A chuck head is a welded box with a slewing drive bolted to its inner side, facing the work. This part closes its front. Measure forward and up from the chuck's axis, and u along it, from the faceplate's jaw side away from the work.

- Two upright plates are to be joined: one at u = 259 to 289, one at u = 520 to 530. Both have the same front outline: top and bottom at ±380 mm, front at 380 mm, and 45° corners between 240 and 380 mm with 12 mm radii.
- The box's top and bottom decks are 10 mm thick, with inner faces at ±380 mm. They end 160 mm forward of the axis.
- The work tips the inner plate, which pulls along u with about 6.5 kN at the top and pushes as much at the bottom.
- Right and left heads should take the same part.
- Spatter falls on it.
- 400 a year.

Five flat panels would need four long corner welds. One strip, laser cut and bent four times by 45°, needs none, and wraps both plates at once.

It is 10 mm thick, so it butts flush against the decks. Mild steel S235 will do: over the 82 mm from deck to first bend, 6.5 kN gives 8 MPa. It also bends with less force than a stronger grade. The inside radius is 12 mm, the same as the plates' corners, so there is no gap to fill.

The strip is 287 mm wide and stands 8 mm past both plates, which leaves a ledge for a fillet weld. The brake works from the edges in, so the wide front panel comes last. The shape is the same above and below the axis, so the part turns over for the other head.

The model, in CadQuery:

```python
"""Hood nose. The chuck's axis is the z axis; x points backward, so the front lies at -x, and y points up. z = 0 is the middle of the strip's width, at u = 394.5."""

import math
import cadquery as cq

SEAT = 3  # depth of a seat that is milled in a weldment
CHUCK_DRIVE_HIGH = 205
FACEPLATE_THICK = 60
HOOD, HOOD_CORNER, HOOD_SEAM, HOOD_SHEET, HOOD_OUT, OVERHANG = 380, 240, -160, 10, 520, 8
HOOD_IN = FACEPLATE_THICK + CHUCK_DRIVE_HIGH - 2 * SEAT
HOOD_EDGES = (HOOD_IN - OVERHANG, HOOD_OUT + HOOD_SHEET + OVERHANG)
HOOD_WIDE = HOOD_EDGES[1] - HOOD_EDGES[0]
BEND_RADIUS = 12  # inside the bends


def hood_block(out, radius):
    """The solid block within the hood's inner face, grown by out, with its bends rounded."""
    h, c = HOOD + out, HOOD_CORNER + out * math.tan(math.pi / 8)
    return (
        cq.Workplane("XY")
        .polyline([(HOOD_SEAM, h), (-c, h), (-h, c), (-h, -c), (-c, -h), (HOOD_SEAM, -h)])
        .close()
        .extrude(HOOD_WIDE / 2, both=True)
        .edges("|Z and (not >X)")
        .fillet(radius)
    )


result = hood_block(HOOD_SHEET, BEND_RADIUS + HOOD_SHEET).cut(hood_block(0, BEND_RADIUS))
```
